Design the distance piece between the two inner rings at the discharge end of a screw compressor's female rotor. One ring belongs to a roller bearing, the other to the ball bearing that holds the rotor axially.

- Shaft seat: 25 mm k5, turning at up to 3,120 rpm.
- Distance between the rings: nominally 16 mm.
- The length must be adjustable at assembly. It has to leave 0.02 mm of float between the roller bearing's rib and its rollers, with the nut tight.
- The rollers stay in their outer ring, with 31.5 mm under them. That ring must still draw off over this part.
- A fixed ring with a 43 mm bore surrounds it. That ring stands between the two bearings' outer rings, and is itself ground to length at assembly.
- A shaft nut clamps the stack at 50 N m: 50 / (0.2 x 0.025) = 10 kN. Gas thrust is an estimated 1 kN.
- 3,000 pieces a year, running in oil.

The length of this sleeve decides how far the ball bearing holds the rotor from its stop. Each 0.01 mm more adds 0.01 mm of float. It is therefore turned from C45 and its end faces are ground to suit the measured bearings and the fixed ring between their outer rings. The model shows the nominal 16 mm, but the blank must be turned to 16.5 mm. Grinding only shortens it, and two bearings that are each 0.12 mm under their nominal width call for 16.24 mm.

The outside is 30.5 mm, 1 mm under the roller track. The outer ring can thus be drawn off with its rollers while the spacer stays on the shaft. The bore is 25.1 mm, so the sleeve slides over the bearing seat by hand and can come off again for grinding.

That leaves a wall of 2.7 mm and a section of 236 mm². The nut's 10 kN gives 42 MPa, which C45 carries without hardening. The clamping is also ten times the estimated thrust, so the rings stay tight against the spacer.

The model, in FreeCAD:

```python
"""Female inner spacer."""

import FreeCAD as App
import Part
from FreeCAD import Vector

NJ2205, B7205 = (25, 52, 18, 7.5, 13, 31.5, 34.7), (25, 52, 15, 8.4, 12)
INNER_SPACER_PLAY, INNER_SPACER_UNDER = 0.1, 1  # on its seat; under the NJ's track, so that the rollers pass over it
OIL_RING_X = 297
BEARING_END = 328

roller = NJ2205
ball = B7205

inside, *_, track, _ = roller
wide = BEARING_END - ball[2] - OIL_RING_X
ring = Part.makeCylinder((track - INNER_SPACER_UNDER) / 2, wide)
bore = Part.makeCylinder((inside + INNER_SPACER_PLAY) / 2, wide)

result = ring.cut(bore)
Part.show(result)
```
